Each wheel of our 250 g robot needs an axle; that makes 2,000 a year. Measure from the robot's centre plane, in mm.

The inner end runs against a plastic wall at 1.0. Two round bushes with 3.5 bores carry the axle, at 3.8 to 6.5 and 25.1 to 27.8. Two gears turn freely or are driven between them: a loose one with a 3.6 bore at 9.8 to 16.9, and the driven one, whose hub sits at 18.7 to 25 and is held by an M3 set screw at 22.9. The wheel's centre is at 48, and its socket ends at 53.1. The bores of hub and wheel will be made to suit your section.

It carries 0.25 N m from hub to wheel when a pupil stops the wheel, with up to 14 N sideways at the wheel's centre. The wheel must pull off by hand for repair. Indoors, handled by children.

Torque has to go in at the hub and out at a wheel that still pulls off by hand. A round shaft would need a flat or a cross pin at both places. Hexagonal bar gives a key along its whole length, and any of its flats takes the set screw.

The bushes set the size. A hexagon of 3 mm across flats measures 3.46 mm over its corners and turns in the 3.5 mm bores. Held from one side, the wheel bends it with 14 N x 21.5 mm = 300 N mm at the outer bush, about 107 MPa, or some 140 MPa with the torque added, well within this steel.

The length is 52 mm: from 1.1 mm, which leaves 0.1 mm to the wall, to the end of the wheel's socket. Free-cutting steel 11SMnPb30 comes as drawn hexagon, so the lathe only cuts it to length and bevels the corners over the last 0.5 mm of both ends, to find the bushes and the socket. Nickel plating keeps off rust from fingers.

The model, in OpenSCAD:

```openscad
// Axle. It runs outward along z from its inner end at z = 0, which lies 1.1 mm from the robot's centre plane.

$fn = 96;

AXLE_AF = 3;
AXLE_L = 52;
CHAMFER = 0.3;

module hexagon(across_flats) {
    circle(r = across_flats / 2 / cos(30), $fn = 6);
}

module axle() {
    end_r = AXLE_AF / 2 - CHAMFER;
    run = 1;

    intersection() {
        linear_extrude(AXLE_L) hexagon(AXLE_AF);
        rotate_extrude()
            polygon([
                [0, 0],
                [end_r, 0],
                [end_r + run, run],
                [end_r + run, AXLE_L - run],
                [end_r, AXLE_L],
                [0, AXLE_L]
            ]);
    }
}

axle();
```
